Folding arms, pinned in crossed pairs, carry an expandable conveyor's rollers. This is one arm; 140,000 are needed a year. Datum: the middle pivot.

- Pivots 7.9 mm in diameter at 0 and 111 mm to each side. Sag grows to about 30 times the pivot play, so play should be near 0.1 mm.
- Each pivot's 6.4 mm shoulder holds two arms, a 1 mm washer between their backs, and 0.1 mm of play at four faces.
- Pivot heads and washers 12 mm across sit on the outer face.
- Fixed brackets pass 5.7 mm from the arm's back; parallel arms close to 44 mm between centrelines.
- Load: 30 N m in the arm's plane at the middle pivot, with 850 N on that pivot.
- Indoors, coloured finish.

The pivot shoulder leaves 2.5 mm for each arm, so that is the strip thickness. At 23 mm wide with an 8 mm hole the section modulus is 211 mm³, and 30 N m gives about 140 MPa. The arms also lie side by side rather than in one plane, which adds bending. I estimate 220 MPa in all, to be tested, and choose S355.

A flat strip is weak sideways, so the edges are dished up to 4.5 mm overall, all along and round the ends. A 14 mm flat web remains for the 12 mm pivot heads, and the rims clear the brackets.

The arm is blanked, dished, trimmed round the rim, then pierced. All three holes come from one die, held to JS10, because their spacing and size decide the sag. Paint is sprayed after riveting, so none gets into the holes.

CAD program (FreeCAD, mm):

```python
"""Link."""

import math

import FreeCAD as App
import Part
from FreeCAD import Vector

LINK_LENGTH = 222
LINK_W, LINK_T, LINK_DEEP, LINK_FLAT, LINK_BEND, LINK_FLARE = 23, 2.5, 4.5, 14, 4, 40  # shallow dishes, riveted back to back
PIVOT_HOLE = 8


def bend(x, radius, angle):
    """A point on the bend between web and rim, at an angle from the web."""
    a = math.radians(angle)
    return Vector(x, LINK_FLAT / 2 + radius * math.sin(a), LINK_BEND + LINK_T - radius * math.cos(a))


def half_section(x):
    """Half of the link's section at x: a flat web, a bend, and a rim that flares up."""
    slope = math.tan(math.radians(LINK_FLARE))
    back = bend(x, LINK_BEND + LINK_T, LINK_FLARE)
    hollow = bend(x, LINK_BEND, LINK_FLARE)
    web = [
        Vector(x, LINK_FLAT / 2, LINK_T),
        Vector(x, 0, LINK_T),
        Vector(x, 0, 0),
        Vector(x, LINK_FLAT / 2, 0),
    ]
    rim = [
        back,
        Vector(x, LINK_W / 2, back.z + (LINK_W / 2 - back.y) * slope),
        Vector(x, LINK_W / 2, LINK_DEEP),  # the rim is trimmed
        Vector(x, hollow.y + (LINK_DEEP - hollow.z) / slope, LINK_DEEP),
        hollow,
    ]
    outer = Part.Arc(web[-1], bend(x, LINK_BEND + LINK_T, LINK_FLARE / 2), back)
    inner = Part.Arc(hollow, bend(x, LINK_BEND, LINK_FLARE / 2), web[0])
    return Part.Face(Part.Wire([
        Part.makePolygon(web),
        outer.toShape(),
        Part.makePolygon(rim),
        inner.toShape(),
    ]))


# A half section run along the link and round its end.
side = half_section(-LINK_LENGTH / 2).extrude(Vector(LINK_LENGTH, 0, 0))
end = half_section(LINK_LENGTH / 2).revolve(Vector(LINK_LENGTH / 2, 0, 0), Vector(0, 0, -1), 180)
link = side.multiFuse([
    side.mirror(Vector(0, 0, 0), Vector(0, 1, 0)),
    end,
    end.mirror(Vector(0, 0, 0), Vector(1, 0, 0)),
]).removeSplitter()

pivots = [
    Part.makeCylinder(PIVOT_HOLE / 2, LINK_DEEP, Vector(x, 0, 0))
    for x in (-LINK_LENGTH / 2, 0, LINK_LENGTH / 2)
]

result = link.cut(pivots)
Part.show(result)
```
